Please design the rear cross member of a welding positioner's floor frame. Datum: the member's centre.

- It is welded between two side beams whose inner faces lie 635 to the left and right. They are 200 high, and the tops must be flush.
- Two ties, 150 x 150, meet its front face at 280 left and right, tops flush.
- Three rails, each 80 wide, are welded to its rear face: two 80 high at 280 left and right, tops flush, and one at 470 right, reaching from 80 below the top to 80 above. Together they carry about 230 kg, centred 250 behind that face.
- The top takes an insulated M10 stud 480 to the left and an M6 earthing screw 600 to the right.

The frame is stress-relieved after welding and stands indoors. We need 30 a year.

The rails hang behind the beam and twist it: 230 kg x 9.81 x 0.325 m from the beam's axis = 0.73 kN m. A closed section resists this far better than an open channel, so I take hollow section 150 x 200 with an 8 mm wall, in S355. The twist then causes 0.73 kN m / (2 x 142 x 192 x 8) = 1.7 MPa.

The 200 height meets the side beams flush. The flat rear face gives the rails a plain fillet weld at their sides and undersides. The tops of the two low rails, and of the ties in front, end at the section's rounded corner; the groove there, up to 12 mm wide, is filled with weld. The piece is sawn square to 1,270, with no other shaping.

The 8 mm wall also holds the threads: five turns of M10 and eight of M6, so no bosses are needed. Once both ends are welded shut, air would be trapped during stress relief. A 12 mm hole in the underside lets it out, where no dirt falls in.

CAD program (FreeCAD, mm):

```python
"""Rear beam. Its top is tapped for the welding return's terminal and for the frame's earth.

The origin is the beam's centre; Y is up and Z runs to the left.
"""

import FreeCAD as App
import Part
from FreeCAD import Vector

VENT_D = 12
BEAM_IN = 635
BEAM_H = 200
CROSS_AT, CROSS_W = (158, -260), 150
TUBE_T, TUBE_R = 8, 12
TERMINAL_AT = (-480, -CROSS_AT[1])
BASE_EARTH = 600
STUD_D = 6


def rounded_bar(width, height, length, radius):
    """A solid bar along Z, centred on the origin, with its long edges rounded."""
    bar = Part.makeBox(width, height, length, Vector(-width / 2, -height / 2, -length / 2))
    return bar.makeFillet(radius, [e for e in bar.Edges if e.BoundBox.ZLength > length / 2])


def box_section(width, height, length, radius, holes, diameter):
    """A hollow section along Z, with holes in its +Y wall."""
    tube = rounded_bar(width, height, length, radius)
    tube = tube.cut(rounded_bar(width - 2 * TUBE_T, height - 2 * TUBE_T, length, radius - TUBE_T))
    for z in holes:
        tube = tube.cut(Part.makeCylinder(diameter / 2, 2 * TUBE_T, Vector(0, height / 2, z), Vector(0, -1, 0)))
    return tube


tube = box_section(CROSS_W, BEAM_H, 2 * BEAM_IN, TUBE_R, [-TERMINAL_AT[0]], 10)
tube = tube.cut(Part.makeCylinder(STUD_D / 2, 2 * TUBE_T, Vector(0, BEAM_H / 2, -BASE_EARTH), Vector(0, -1, 0)))
tube = tube.cut(Part.makeCylinder(VENT_D / 2, 2 * TUBE_T, Vector(0, -BEAM_H / 2, 0), Vector(0, 1, 0)))

result = tube
Part.show(result)
```
